Inside a rotating chuck, a nut holds a stack of bushings on a plunger, and it must never work loose. This piece locks it.

Datum: the plunger's front face, level with the nut's.
- Plunger: M42 × 1.5 thread, 31 mm bore, with a slot 10 mm wide and 3.5 mm deep across its front.
- Nut: 56 mm outside, six M4 threads evenly spaced on a 49 mm circle.
- The nut is set by feel, so it may stop at any angle; turning it to the next locking position should shift it less than 0.1 mm.
- Two M4 screws may be used.
- A grease nipple, M6, is to stand on the axis and feed the plunger's bore, which must be closed in front.
- 2,400 rpm; 120 a year.

The plate has to tie the nut to the plunger at almost any angle. A key on its back fits the plunger's slot, and two opposite screws go into the nut. The nut has holes every 60°, so I give the plate eight, every 45°. A pair then lines up every 15°, which is 1.5 × 15 / 360 = 0.06 mm of nut travel.

The disc is 56 mm across, like the nut, and 3 mm thick. The key is 9.8 mm wide and 3 mm deep, so it doesn't touch the slot's floor. It ends at radius 19.5 mm, inside the nut's thread.

The load is small, so plain C45 will do, unhardened. The disc is turned with a round boss, and the boss is milled down to the key.

The centre is tapped M6 for the nipple. Otherwise the disc closes the plunger's bore.

CAD program (build123d, mm):

```python
"""Key plate. Keys the nut to the plunger, closes the plunger's bore and carries the grease nipple.

The plunger's front face is at z = -42, and z points forward.
"""

from math import cos, radians, sin
from build123d import *

CLEAR = {4: 4.5, 5: 5.5, 6: 6.6, 8: 9, 12: 13.5, 16: 17.5, 20: 21}  # clearance holes
PLUNGER_Z = -42
NUT_R = 28
KEY_SCREW_R = 24.5
KEY_PLATE_H = 3
KEY_W = 10
KEY_H = 3
KEY_R = 19.5
KEY_PLATE_PITCH = 45


def polar(r, angle):
    """A point at r, so many degrees round from the y axis."""
    return -r * sin(radians(angle)), r * cos(radians(angle))


def level(points, z):
    return [(x, y, z) for x, y in points]


KEY_PLATE_HOLES = [polar(KEY_SCREW_R, a) for a in range(0, 360, KEY_PLATE_PITCH)]

with BuildPart() as plate:
    with BuildSketch(Plane.XY.offset(PLUNGER_Z)):
        Circle(NUT_R)
    extrude(amount=KEY_PLATE_H)
    with BuildSketch(Plane.XY.offset(PLUNGER_Z)):
        Circle(KEY_R)
        Rectangle(2 * NUT_R, KEY_W - 0.2, mode=Mode.INTERSECT)
    extrude(amount=-KEY_H)
    with Locations(*level(KEY_PLATE_HOLES, PLUNGER_Z)):
        Hole(CLEAR[4] / 2)
    with Locations((0, 0, PLUNGER_Z)):
        Hole(6 / 2)

result = plate.part
```
